- Needed: 3,000 a year, two in each indoor delivery robot.
- It ties a swinging wheel carrier to a rocking castor beam, so that wheel and castor share their load.
- Datum: the upper pin's axis. The lower pin is parallel to it and 36 mm straight below.
- Both pins are 8 mm shoulder screws. They turn in bought plastic flanged bushes: 10 mm outside, 10 mm long overall, flange 15 mm across and 1 mm thick.
- Carrier and beam faces are 12 mm apart; the link works between them without rubbing.
- Load: tension, 220 N at rest with full payload and up to 400 N at peak motor torque.
- Motion: a few degrees of swing, all day, without grease.

Four hundred newtons is little for any metal bar, so the bushes set the size. They need a reamed 10 mm bore and some wall round it. Flat bar of 20 x 8 mm leaves 5 mm on each side, a net section of 10 × 8 = 80 mm² and a stress of 5 MPa.

The 8 mm thickness also follows from the 12 mm gap. A bush 10 mm long then stands out 1 mm at each side of the bar, flange included, and 1 mm of play is left to either face.

I saw aluminium bar to 56 mm, and drill and ream both bores in one jig, because their 36 mm spacing sets how the beam lies. The ends stay square, since nothing near them asks for a radius. The bores have 0.5 mm chamfers so that the bushes press in without shaving. The piece is symmetrical and fits either side of the robot.

CAD program (CadQuery, mm):

```python
"""Link, drawn lying flat: its length runs along y and its bores along z. The origin is midway between the bores, so 18 mm below the upper pin's axis once fitted."""

import cadquery as cq

LINK_L, LINK_BAR, LINK_PIN = 36, (8, 20), (8, 12)
BUSH_WALL = 1
SIDES = (-1, 1)

LEAD_IN = 0.5


def bush_bore(pin):
    """Reamed H7 for a bush on that pin."""
    return pin + 2 * BUSH_WALL


thick, wide = LINK_BAR
link = (
    cq.Workplane("XY")
    .box(wide, LINK_L + wide, thick)
    .faces(">Z")
    .workplane(origin=(0, 0, 0))
    .pushPoints([(0, s * LINK_L / 2) for s in SIDES])
    .hole(bush_bore(LINK_PIN[0]))
    .edges("%CIRCLE")
    .chamfer(LEAD_IN)
)

result = link
```
